Two ball screw axes cross at right angles, and this part joins the lower one's carriage to the upper one's base. Positions are from the crossing, x along the upper base. The carriage's top measures 48 mm in x and 55 mm across. It has four M4 threads, 10 mm deep, on a 30 mm square and two 6 mm reamed holes at (−10, −10) and (10, 10). The upper base is 40 mm wide and flat underneath. It has M4 threads at x = ±37, 15 mm either side of its centre line, and a 4 mm dowel hole and slot at x = ±35 on that line. The upper axis arrives fully built, so its screws can only be driven from below, past the carriage. The joint sees up to 19 N m of roll and 18 N m of yaw, and must let a fitter set the last of the right angle. 600 a year, indoors.

The order of assembly shapes this plate: first it is screwed down onto the carriage, then the upper axis is screwed on from underneath. So it is 82 mm long, and its outer holes lie 13 mm beyond the carriage's sides, where a driver can pass.

It is milled from 6061-T6, 42 mm wide and 8 mm thick. The inner four screws have button heads in counterbores 2.5 mm deep, below the surface, so that the base lies flat. That leaves 5.5 mm under the heads.

Two 6 mm dowels are pressed in from below and two 4 mm ones from above, in blind holes. They set the crossing, and their small play in the neighbours leaves room for squaring. After that, the clamped faces hold the angle. Roll adds little to the outer screws: 19 N m over 74 mm is 257 N for each pair.

The model, in FreeCAD:

```python
"""Adapter plate."""

from math import radians, tan

import FreeCAD as App
import Part
from FreeCAD import Vector

LEAD_IN = 0.3
CLEARANCE = {2.5: 2.9, 3: 3.4, 4: 4.5}
DRILL_ANGLE = 140
REAM_STOCK, REAM_RUNOUT = 0.2, 0.8
TIGHT = -0.025
FOOT_SLOT_V = 15
DOWEL_D = 4
GUIDE_HOLES = 20
M4_BORE_D, M4_BORE_DEPTH = 8, 4.5
TOOL_HOLES = 30
ACCESS_D = 6
ADAPTER_L, ADAPTER_W, ADAPTER_T, ADAPTER_HOLES = 82, 42, 8, 74
ADAPTER_BORE_DEPTH = 2.5  # for button heads
ADAPTER_DOWEL_IN = 3.5
KEY_IN = 4.5
KEY_X = 35
ADAPTER_DOWELS = [(side * GUIDE_HOLES / 2, side * GUIDE_HOLES / 2) for side in (-1, 1)]
KEYS = [(side * KEY_X, 0) for side in (-1, 1)]
DOWN = Vector(0, 0, -1)


def corners(dx, dy):
    return [(sx * dx / 2, sy * dy / 2) for sx, sy in ((-1, -1), (1, -1), (1, 1), (-1, 1))]


def stepped_hole(*steps, lead=LEAD_IN, point=False):
    """The room of a hole down from z = 0: a lead-in, (diameter, depth) steps, and a drill's point."""
    mouth = steps[0][0] / 2
    sections, depth = [Part.makeCone(mouth + lead, mouth, lead, Vector(0, 0, 0), DOWN)], lead
    for d, bottom in steps:
        sections.append(Part.makeCylinder(d / 2, bottom - depth, Vector(0, 0, -depth), DOWN))
        depth = bottom
    if point:
        radius = steps[-1][0] / 2
        tip = radius / tan(radians(DRILL_ANGLE / 2))
        sections.append(Part.makeCone(radius, 0, tip, Vector(0, 0, -depth), DOWN))
    return sections[0].multiFuse(sections[1:])


def dowel_hole(d, fit, depth):
    return stepped_hole((d + fit, depth), (d - REAM_STOCK, depth + REAM_RUNOUT), point=True)


def counterbore(through, depth=M4_BORE_DEPTH):
    return stepped_hole((M4_BORE_D, depth), (CLEARANCE[4], through), lead=0.2)


plate = Part.makeBox(ADAPTER_L, ADAPTER_W, ADAPTER_T, Vector(-ADAPTER_L / 2, -ADAPTER_W / 2, 0))

holes = []
for x, y in corners(TOOL_HOLES, TOOL_HOLES):
    holes.append(counterbore(ADAPTER_T, ADAPTER_BORE_DEPTH).translated(Vector(x, y, ADAPTER_T)))
for x, y in corners(ADAPTER_HOLES, 2 * FOOT_SLOT_V):
    holes.append(stepped_hole((CLEARANCE[4], ADAPTER_T), lead=0.2).translated(Vector(x, y, ADAPTER_T)))
for x, y in KEYS:
    holes.append(dowel_hole(DOWEL_D, TIGHT, KEY_IN).translated(Vector(x, y, ADAPTER_T)))
for x, y in ADAPTER_DOWELS:
    hole = dowel_hole(ACCESS_D, TIGHT, ADAPTER_DOWEL_IN)
    hole.Placement = App.Placement(Vector(x, y, 0), App.Rotation(Vector(1, 0, 0), 180))
    holes.append(hole)

result = plate.cut(holes)
Part.show(result)
```
